Two small optical sensors watch for stairs ahead of a robot, one at each front corner. Each needs a bracket under a 2 mm shelf.

Datum: the shelf's underside and the vertical plane that the sensor's side lies against.
- Shelf: two 3.4 mm holes, 20 apart, 13 back from that plane; M3 screws come from above.
- Sensor: 32 × 22 × 12, 12 g, with two M3 through-holes 25.4 apart, square to its line of sight. Their midpoint is 25 below the shelf.
- Sight: 30 degrees below horizontal, along the plane. Seen from the sensor's side, the left one looks one way and the right one the other.

The angle decides how far ahead the floor is seen, so it must not be adjustable or drift. There is hardly any load beyond vibration. Two per robot, 400 a year.

The angle has to come from the part and not from the fitter, so it is fixed by where the holes are cut. The bracket is a plain angle in 2 mm DC01, laser-cut, folded once and zinc plated.

The flange is 20 mm deep and takes the two shelf screws. The web hangs 42 mm down and is 32 mm wide. It has four holes on a 25.4 mm circle, centred 25 mm below the shelf. They form two crossing pairs, each 30 degrees off vertical. The left sensor uses one pair and the right sensor the other, so a single part serves both corners and can't itself be fitted on the wrong side.

The part still leaves one choice to the fitter: a sensor also fits on the wrong pair. It then looks 30 degrees up instead of down, into the robot's own skirt, and can take that for the floor while the robot drives onto a stair. So the laser also engraves letters 4 mm high beside the two upper holes: L at the left one and R at the right one, seen from the sensor's side. Each names the sensor that takes that hole's pair, and at 0.1 mm deep it still shows through about 0.01 mm of zinc. On every finished robot, each sensor must then be shown to report the floor, and to report a drop when its corner is held over one.

All holes are tapped M3 in the sheet. Four turns are enough for a 12 g sensor, and no loose nuts are needed in a corner that is hard to reach.

The part in CadQuery (millimetres):

```python
"""Cliff bracket. Hangs under the shelf. The left sensor takes one pair of the holes in its web, the right one the other."""

import math
import cadquery as cq

CLIFF_DIP = 30
CLIFF_DROP = 25
CLIFF_PITCH = 25.4
BRACKET_W, BRACKET_H, BRACKET_FLANGE, BRACKET_T, BRACKET_SCREWS = 32, 42, 20, 2, [(-13, -10), (-13, 10)]
L_AT, R_AT, MARK_DEPTH = (-12.1, -16), (9.5, -16), 0.1  # letters beside the upper holes, from their lower left corners
LETTER_L = [(0, 0), (2.6, 0), (2.6, 0.6), (0.6, 0.6), (0.6, 4), (0, 4)]
LETTER_R = [(0, 0), (0.6, 0), (0.6, 1.7), (1.1, 1.7), (1.9, 0), (2.6, 0), (1.8, 1.7), (2.6, 1.7), (2.6, 4), (0, 4)]
R_EYE = [(0.6, 2.3), (2, 2.3), (2, 3.4), (0.6, 3.4)]


def polar(radius, angles, at=(0, 0)):
    return [(at[0] + radius * math.cos(math.radians(a)), at[1] + radius * math.sin(math.radians(a))) for a in angles]


CLIFF_HOLES = polar(CLIFF_PITCH / 2, [turn + side * CLIFF_DIP for turn in (90, 270) for side in (-1, 1)], (0, -CLIFF_DROP))

part = (
    cq.Workplane("XZ")
    .polyline([
        (0, -BRACKET_H),
        (0, 0),
        (-BRACKET_FLANGE, 0),
        (-BRACKET_FLANGE, -BRACKET_T),
        (-BRACKET_T, -BRACKET_T),
        (-BRACKET_T, -BRACKET_H),
    ])
    .close()
    .extrude(BRACKET_W / 2, both=True)
)
part = part.edges(cq.selectors.NearestToPointSelector((-BRACKET_T, 0, -BRACKET_T))).fillet(BRACKET_T)
part = part.edges(cq.selectors.NearestToPointSelector((0, 0, 0))).fillet(2 * BRACKET_T)

part = part.copyWorkplane(cq.Workplane("XY")).pushPoints(BRACKET_SCREWS).hole(3, BRACKET_T)
part = part.copyWorkplane(cq.Workplane("YZ")).pushPoints(CLIFF_HOLES).hole(3, BRACKET_T)

# engraved on the sensor's side, before plating
letter_l = cq.Workplane("YZ").center(*L_AT).polyline(LETTER_L).close().extrude(-MARK_DEPTH)
letter_r = (
    cq.Workplane("YZ")
    .center(*R_AT)
    .polyline(LETTER_R)
    .close()
    .polyline(R_EYE)
    .close()
    .extrude(-MARK_DEPTH)
)

result = part.cut(letter_l).cut(letter_r)
```
